Three loose wires, each 2 mm thick, pass down through the hollow shaft of a robot's elbow. The shaft spins at up to 1500 rpm; the wires must never touch it. Heights are measured down from the top of the motor's cap, on the joint's axis.

- The cap stands still. Its hole is 12.05 mm in diameter and 6 mm deep, with a 0.5 mm chamfer at each end.
- The spinning bore is 14 mm, from 11 to 89.5 mm down.
- Below it the next link turns ±140°. Its hole is 20 mm wide, and ends 93.5 mm down.
- The wires twist and slide a little with every move, for years.
- 100 a year are needed.

A fixed liner keeps the wires off the shaft. It can be held only in the cap, so it is a tube bonded into that hole and free below. Stock PVC tube, 12 mm outside and 10 mm inside, is cheap, insulates and is smooth to the wires. It is sawn to 94.5 mm, and tumbling takes the sharp edges off both ends, where the wires bend.

Outside, the tube has 1 mm all round to the spinning bore. Between its chamfers the seat is only 5 mm long, and the shaft's far end lies 86.5 mm below its middle, so 0.05 mm of play could tilt the tube by 0.05 / 5 × 86.5 = 0.87 mm there. Stock tube can be 0.1 mm thinner, which makes that 2.6 mm, and it would rub on the shaft. So a jig must hold the tube square to the cap while the bond sets, with its lower end within 0.5 mm of the axis. A tube too thick for the hole is sanded down at its seat.

The length brings its lower end 1 mm past the turning link's hole, so the wires do not rub on that edge either. Three 2 mm wires fill about an eighth of the tube, which leaves them free to twist.

The model, in CadQuery:

```python
"""Elbow cable tube. z = 0 is its lower end, and z points up; its upper end is level with the top of the cap."""

import cadquery as cq

BEAM_ROOF = 7
PILOT_H = 2
ELBOW_DRIVE = dict(out_z=19, bore=14, in_l=32.5)  # size 14, motor 50 x 8
HOUSING_UP = 33
CAP_T = 4


def sleeve(inside, outside, low, high):
    return cq.Workplane("XY", origin=(0, 0, low)).circle(outside / 2).circle(inside / 2).extrude(high - low)


def tube_length(joint):
    return joint["out_z"] + BEAM_ROOF - PILOT_H + 1 + joint["in_l"] + HOUSING_UP + CAP_T


joint = ELBOW_DRIVE

result = sleeve(joint["bore"] - 4, joint["bore"] - 2, 0, tube_length(joint))
```
